Please design the bar that runs down the outside of a wearer's thigh, from a hinge to a sliding push pad. Distances are from the hinge's pin, downward.

The hinge leaf is 38 mm wide, ends at 19 mm and lies on the bar's outer face. It has M4 screws at 12.5 mm, 9.5 mm each side of the centreline, and 3 mm dowels at 15 mm, 16 mm each side. The bar's top edge, 1.6 mm below the pin, is the inward stop: at 20° inward it meets the end of the hip's arm, which is 4 mm thick and carries the hinge's other leaf. The pad's slide is held by two clamps, 9 mm long and 20 mm apart, with a channel 20.2 mm wide; its depth will follow your bar. The slide's middle must go anywhere from 90 to 185 mm, usually 172.

At peak the pad pushes 170 N fore and aft at the usual setting, and up to 270 N at the highest, 75 mm inboard of the bar. The bar may twist 4° at most. Ten a year.

Twist decides this bar. The push acts 75 mm to one side, so it puts 170 × 0.075 = 12.8 N m of torsion into the length between hinge and clamps, about 135 mm. At the 20 mm width that the clamps allow, a 6 mm bar twists just over 3°. One of 5 mm would twist 5°. That is at the usual setting. At the highest the push grows to 270 N, but only about 53 mm of bar is left to twist, and it twists 2°. The lowest setting is the worst: about 148 mm is free there, and 12.8 N m twists it about 3.4°, still within the 4°.

The head is 38 mm wide to carry the hinge leaf and its dowels. It tapers to 20 mm just below the leaf, so the clamps can travel over the whole straight length. The bar ends at 205 mm, 5.5 mm past the lower clamp at the lowest setting. A slot of 21 × 12 mm near the end saves weight, and at the usual setting it lies below the upper clamp, where the twist enters. The lower clamp reaches over the slot there, and lies wholly over it at the lowest setting, where it grips the 4 mm of metal on each side.

The shape is flat, so I laser-cut its outline and slot from 7075-T6 plate, drill and tap the screw holes and anodise it. The dowel holes come last, drilled and reamed to 3.02 mm through the hinge leaf once that is screwed on: a laser may place them 0.1 mm off, and the dowels have only 0.02 mm of play.

The model, in build123d:

```python
"""Thigh bar. x runs down the thigh from the hip axis, so the hinge's pin is at x = 70; the outer face, under the hinge leaf, is z = 6."""

import math
from build123d import *

ADDUCTION = 20
DOWEL_PLAY = 0.02
ARM_T = 4
ARM_W = 38
HINGE_AT = 70
HINGE_L = 38
KNUCKLE = 10
HINGE_HOLES = (12.5, 9.5)
HINGE_DOWEL, HINGE_DOWEL_AT = 3, (15, 16)
HINGE_GAP = (KNUCKLE / 2 + ARM_T) * math.tan(math.radians(ADDUCTION / 2))  # arm and bar meet here, as the inward stop
BAR_W = 20
BAR_END = 275
BAR_T, BAR_SLOT = 6, (250, 271, 12)  # the pad, 75 inboard, twists it by 3 degrees at peak torque; the slot lies below where that enters


def hinge_holes(side, at=HINGE_HOLES):
    return [(HINGE_AT + side * at[0], y) for y in (-at[1], at[1])]


def hinge_dowels(side):
    return hinge_holes(side, HINGE_DOWEL_AT)


top, shoulder = HINGE_AT + HINGE_GAP, HINGE_AT + HINGE_L / 2
side = [(top, ARM_W / 2), (shoulder, ARM_W / 2), (shoulder + 3, BAR_W / 2), (BAR_END, BAR_W / 2)]
with BuildPart() as bar:
    with BuildSketch() as plan:
        Polygon(*[(x, -y) for x, y in side], *side[::-1], align=None)
        fillet(plan.vertices().filter_by(lambda v: abs(v.X - shoulder - 3) > 0.1), 2)
        fillet(plan.vertices().filter_by(lambda v: abs(v.X - shoulder - 3) < 0.1), 6)
        with Locations(*hinge_holes(1)):
            Circle(4 / 2, mode=Mode.SUBTRACT)
        with Locations(*hinge_dowels(1)):
            Circle((HINGE_DOWEL + DOWEL_PLAY) / 2, mode=Mode.SUBTRACT)
        with Locations((sum(BAR_SLOT[:2]) / 2, 0)):
            SlotOverall(BAR_SLOT[1] - BAR_SLOT[0], BAR_SLOT[2], mode=Mode.SUBTRACT)
    extrude(amount=BAR_T)

result = bar.part
```
